The base of a bar-top robot is hidden by a white box, and this is its top panel, wiped daily and seen by guests. It is fixed on three walls, each 6 mm thick and 214 mm high: a front wall with its outer face 116 mm ahead of the robot's upright axis, and two side walls, 240 mm apart over their outer faces, that end 186 mm behind it. A column 216 mm in diameter turns through the panel, a stop on that column sweeps past 223 mm up, and the finished box must pull off forwards with the robot in place. Yearly need: 5,000.

To come off forwards, the panel cannot close behind the column. Its opening is a 220 mm half circle at the front that runs out to the rear edge at full width, 2 mm clear of the column on each side.

That leaves a U, 302 by 240 mm. It is 10 mm wide along the sides and only 6 mm at the narrowest point in front, exactly over the front wall. Cemented down, the walls carry it; before that it is fragile and needs careful handling.

White acrylic, 6 mm thick, brings the top to 220 mm and leaves 3 mm under the moving stop. The sheet is coloured through, so it needs no paint, wipes clean and cements well.

A flat outline without bends is a plain laser job with no tooling. The laser leaves the edges under stress, though, and cement or an alcohol cleaner would craze them. So the cut panel must be annealed, about 2 hours at 80 °C with slow cooling, before it is cemented, and the daily wipe must be with mild soap and water, not alcohol.

The part in build123d (millimetres):

```python
"""Shroud top. Open to the rear, so that the shroud pulls off past the column"""

from build123d import *

SHROUD_X = (-116, 186)
SHROUD_HALF = 120
SHROUD_T = 6
SHROUD_HOLE = 220

with BuildPart() as part:
    with BuildSketch():
        with Locations((SHROUD_X[0], 0)):
            Rectangle(SHROUD_X[1] - SHROUD_X[0], 2 * SHROUD_HALF, align=(Align.MIN, Align.CENTER))
        Circle(SHROUD_HOLE / 2, mode=Mode.SUBTRACT)
        Rectangle(SHROUD_HOLE, SHROUD_HOLE, align=(Align.MIN, Align.CENTER), mode=Mode.SUBTRACT)
    extrude(amount=SHROUD_T)

result = part.part
```
